A chiller trims its cooling by pulsing hot refrigerant gas into the evaporator's inlet. Design the pipe that takes the gas from the pulsing valve down to the inlet tee.

Datum: the centre of the tee's mouth, which opens to the rear; x to the front, y to the right, z up.

- The valve's outlet opens to the left, with its mouth at (−58, 90, 228). Both sockets are 10 mm deep and take 15.88 mm tube.
- The valve and its coil weigh 0.6 kg and have no bracket. Assume that this pipe alone carries them; their weight acts at y 130.
- A lagged pipe, 51 mm across, stands upright at x −33, y −50. Keep 15 mm clear of it.
- Liquid refrigerant must not collect at the valve.
- R-507 gas up to 120 °C; up to 20 bar at standstill.
- Tee and valve are of copper and brass.
- 40 a year.

The sockets face left and rearward at different heights, so the pipe needs two right-angle bends in different planes. It is one piece of 15.88 mm copper tube, brazed at both ends.

From the valve it runs left until it is above the tee's axis, drops 228 mm, and turns forward into the tee. Liquid therefore runs down toward the evaporator and can't stand at the valve. The upright leg passes the lagged pipe at 56 mm between centres, which leaves 22 mm clear. The leg to the tee comes nearer, at 50 mm between centres, which leaves 16 mm against the 15 mm asked for.

Both bends have a 35 mm radius. The shortest leg, at the tee, still has 23 mm of straight tube outside the socket, so the joint can be brazed on round, unbent tube.

The wall is 1.2 mm. The valve's 6 N acts 130 mm from the upright leg and bends it with 780 N mm; over a section modulus of 189 mm³ that is 4 MPa. Pressure adds 2 × 13.5 / (2 × 1.2) = 11 MPa. Soft copper carries both.

CAD program (OpenSCAD, mm):

```openscad
// Bypass outlet tube.
// The origin is the tube's end in the valve's socket, at (-58, 100, 228) from the tee's mouth; x is to the front, y to the right, z up.

$fn = 96;
eps = 0.01;

// 5/8 copper tube
d = 15.88;
wall = 1.2;
bend = 35;  // centre-line radius

RETURN = [0, 1258];
HX_PORTS = [50, 466];
HX_LOW = RETURN[1] - HX_PORTS[1];
COLD_Y = RETURN[0] + HX_PORTS[0];
REACH = 30;
TEE_REACH = 12;
FEED_TEE = [-370, COLD_Y, HX_LOW];
HOT_TEE_Z = 1020;
BYPASS_VALVE = [-450, 180, HOT_TEE_Z];

// Corner-to-corner lengths: left from the valve, down, then forward to the tee
left = BYPASS_VALVE[1] - REACH - COLD_Y;
down = BYPASS_VALVE[2] - HX_LOW;
forward = FEED_TEE[0] - TEE_REACH - BYPASS_VALVE[0];

// A quarter bend about z, from +x to +y
module elbow(r) {
    rotate_extrude(angle = 90)
        translate([bend, 0])
            circle(r);
}

// A solid rod along the route, longer by over at both ends
module swept(r, over = 0) {
    translate([0, over, 0])
        rotate([90, 0, 0])
            cylinder(r = r, h = left - bend + over + eps);

    translate([0, bend - left, -bend])
        rotate([0, -90, 0])
            rotate(-90)
                elbow(r);

    translate([0, -left, bend - down - eps])
        cylinder(r = r, h = down - 2 * bend + 2 * eps);

    translate([bend, -left, bend - down])
        rotate([90, 0, 0])
            rotate(180)
                elbow(r);

    translate([bend - eps, -left, -down])
        rotate([0, 90, 0])
            cylinder(r = r, h = forward - bend + over + eps);
}

difference() {
    swept(d / 2);
    swept(d / 2 - wall, over = 1);
}
```
